Design the seal for a boat's battery hatch. Each boat has two such hatches, so 24 seals a year.

The lid's nominal outline, x aft and y outboard in mm, has corners at 3260, 445; 3260, 1077; 4238, 1122; and 4238, 445. The seal sits on a raised flat ring, 18 wide, whose outer edge lies 38 inside that outline. The ring's corners are rounded, 38 outside and 20 inside. Between the top of the ring and the shut lid there is a gap of 7.

Hinges on the inboard edge and three hand latches on the outboard edge hold the lid down. The lid is light and is closed by one person, so the seal must be soft. It must keep out spray and rain, lie in sun and salt, and recover after months shut. A gutter outside the ring carries off most of the water.

A soft seal that still closes a slightly uneven gap points to sponge. I choose EPDM sponge, which stands sun and salt water.

It is 10 thick when free. In the 7 gap it is squeezed by 3, or 30%. If the lid bows up by 1 the squeeze is still 20%.

The band is 10 wide and lies in the middle of the 18 ring, 42 to 52 inside the lid's outline. That leaves 4 on each side for adhesive and for placing it by eye. The corners are rounded, 34 outside and 24 inside, so the band keeps its width and doesn't lift there.

I cut it as one closed ring from sheet. The middle of the sheet is left over, but there is no butt joint to open and leak.

The part in CadQuery (millimetres):

```python
"""Battery gasket."""

import cadquery as cq

DECK_Z = 1100
PLATE = 4
UNDER_DECK = DECK_Z - PLATE
BATTERY_HATCH = [(3260, 445), (3260, 1077), (4238, 1122), (4238, 445)]
LID_R = 20
GUTTER_H = 15
LEDGE_IN = 56
COAMING_H = 8
GASKET_EDGES = (42, 52)
GASKET_T = 10
GASKET_SET = GUTTER_H - COAMING_H


def upstand(hatch, edges, z, thickness):
    outer, inner = (
        cq.Workplane("XY", origin=(0, 0, z))
        .polyline(hatch)
        .close()
        .offset2D(-inset)
        .extrude(thickness)
        .edges("|Z")
        .fillet(LID_R + LEDGE_IN - inset)
        for inset in edges
    )
    return outer.cut(inner)


hatch = BATTERY_HATCH

result = upstand(hatch, GASKET_EDGES, UNDER_DECK - GASKET_SET, GASKET_T)
```
